The shaft of a stepper motor carries its magnetic rotor and drives the customer's hub. Stations are in mm from the mounting face, plus toward the hub.

- Hub: bore 14 H7, up to +35, driven by a 4 × 4 × 25 key with one round end, set 0.5 from the tip. Torque 8.5 N·m, reversing; 75 N radial at +22.5; 15 N inward.
- Cover opening: Ø16, from −2.5 to +0.5.
- Front bearing: bore 15, −5.5 to −16.5, inner ring Ø21.4. It needs a stop on its rear side.
- Rotor: toothed steel cores, bore 20, with two axially magnetised rings of bore 21 between them. They start at −19.7 and are 74 ±1.2 long. They are pressed on from the rear and must not slip.
- Rear bearing: bore 15, −97.5 to −108.5, with a stop on its front side.
- Rear cover: −110.5.

The rotor runs with 0.1 mm of air, so run-out counts. Make 20,000 a year.

Ordinary shaft steel would carry the magnets' flux from one face to the other and waste it. Stainless 303 is practically non-magnetic and turns well. It is strong enough: beside the 2.5 mm deep keyway an 11.5 mm circle of metal remains, and 8.5 N·m puts 28 MPa of shear on it.

A collar of Ø22 by 3.2 mm does two jobs. It stops the front bearing on one face and the cores on the other. Behind it runs the core seat, Ø20.04 and knurled, for a press fit in the 20 mm bores. The seat is 77.8 mm long, so the longest rotor still fits, and its end stops the rear bearing. One turned length of 81 mm thus sets the distance between both stops.

The journals are 15.01 mm for a tight inner ring. Undercuts at the shoulders let the grinding wheel run out and the rings sit flat. Centre holes at both ends allow journals and output end to be ground on one axis. The keyway is 3.97 mm wide, holds the key tight and is open at the tip.

The part in CadQuery (millimetres):

```python
"""Shaft. Both ends have a centre hole to DIN 332 A. The straight knurl under the cores is drawn plain"""

from math import radians, tan
import cadquery as cq

FRONT_LENGTH = 17
STACK_LENGTH = 80
LEAD_IN = 0.3
ROTOR_BORE = 20
COLLAR_D, COLLAR_LENGTH = 22, 3.2
BEARING_WIDTH = 11
BEARING_SPAN = 81
STACK_FRONT = -FRONT_LENGTH
FRONT_BEARING = STACK_FRONT + (BEARING_SPAN - STACK_LENGTH) / 2
REAR_BEARING = FRONT_BEARING - BEARING_SPAN - BEARING_WIDTH
ROTOR_FRONT = FRONT_BEARING - COLLAR_LENGTH
SHAFT_D = 14
SHAFT_OUT = 35
SHAFT_CHAMFER = 0.5
KEY_WIDTH = 4
KEY_LENGTH = 25
KEY_SETBACK = 0.5
KEYWAY_LENGTH = KEY_LENGTH + KEY_SETBACK
KEYWAY_WIDTH, KEYWAY_DEPTH = 3.97, 2.5  # 4 P9, which holds the key tight
CENTRE_D, CENTRE_PILOT, CENTRE_DEPTH = 3.35, 1.6, 3.5
JOURNAL_D, CORE_SEAT_D, UNDERCUT_D, UNDERCUT_WIDTH = 15.01, ROTOR_BORE + 0.04, 14.6, 1.5
JOURNAL_FRONT = FRONT_BEARING + BEARING_WIDTH + 2 * SHAFT_CHAMFER
REAR_SHOULDER = REAR_BEARING + BEARING_WIDTH
SHAFT_REAR = REAR_BEARING - SHAFT_CHAMFER


def slope(degrees):
    return tan(radians(degrees))


def shaft_profile():
    """Radius and station of each corner, from the tip to the rear end. The collar stops the front bearing on one side
    and the cores on the other; the core seat's end stops the rear bearing."""
    shaft, journal, collar, seat, undercut = SHAFT_D / 2, JOURNAL_D / 2, COLLAR_D / 2, CORE_SEAT_D / 2, UNDERCUT_D / 2
    return [(shaft - SHAFT_CHAMFER, SHAFT_OUT), (shaft, SHAFT_OUT - SHAFT_CHAMFER),
            (shaft, JOURNAL_FRONT), (journal, JOURNAL_FRONT - 2 * SHAFT_CHAMFER),
            (journal, FRONT_BEARING + UNDERCUT_WIDTH), (undercut, FRONT_BEARING + UNDERCUT_WIDTH), (undercut, FRONT_BEARING),
            (collar - SHAFT_CHAMFER, FRONT_BEARING), (collar, FRONT_BEARING - SHAFT_CHAMFER), (collar, ROTOR_FRONT), (seat, ROTOR_FRONT),
            (seat, REAR_SHOULDER + 2 * SHAFT_CHAMFER), (seat - LEAD_IN, REAR_SHOULDER),
            (undercut, REAR_SHOULDER), (undercut, REAR_SHOULDER - UNDERCUT_WIDTH), (journal, REAR_SHOULDER - UNDERCUT_WIDTH),
            (journal, SHAFT_REAR + SHAFT_CHAMFER), (journal - SHAFT_CHAMFER, SHAFT_REAR)]


def key_outline(width, length):
    """A key of form C, seen from its top: one end round, one square. x runs along the shaft."""
    start, half = SHAFT_OUT - KEYWAY_LENGTH, width / 2
    return (
        cq.Workplane(KEYWAY_FLOOR)
        .moveTo(start + half, -half)
        .lineTo(start + length, -half)
        .lineTo(start + length, half)
        .lineTo(start + half, half)
        .threePointArc((start, 0), (start + half, -half))
        .close()
    )


KEYWAY_FLOOR = cq.Plane(origin=(SHAFT_D / 2 - KEYWAY_DEPTH, 0, 0), xDir=(0, 0, 1), normal=(1, 0, 0))

cone = (CENTRE_D - CENTRE_PILOT) / 2 / slope(30)
centre = [(CENTRE_D / 2, 0), (CENTRE_PILOT / 2, cone), (CENTRE_PILOT / 2, CENTRE_DEPTH), (0, CENTRE_DEPTH + CENTRE_PILOT / 2 * slope(31))]
profile = [
    *[(r, SHAFT_OUT - depth) for r, depth in reversed(centre)],
    *shaft_profile(),
    *[(r, SHAFT_REAR + depth) for r, depth in centre],
]
shaft = cq.Workplane("XZ").polyline(profile).close().revolve(360, (0, 0, 0), (0, 1, 0))
keyway = key_outline(KEYWAY_WIDTH, KEYWAY_LENGTH).extrude(KEY_WIDTH)

result = shaft.cut(keyway)
```
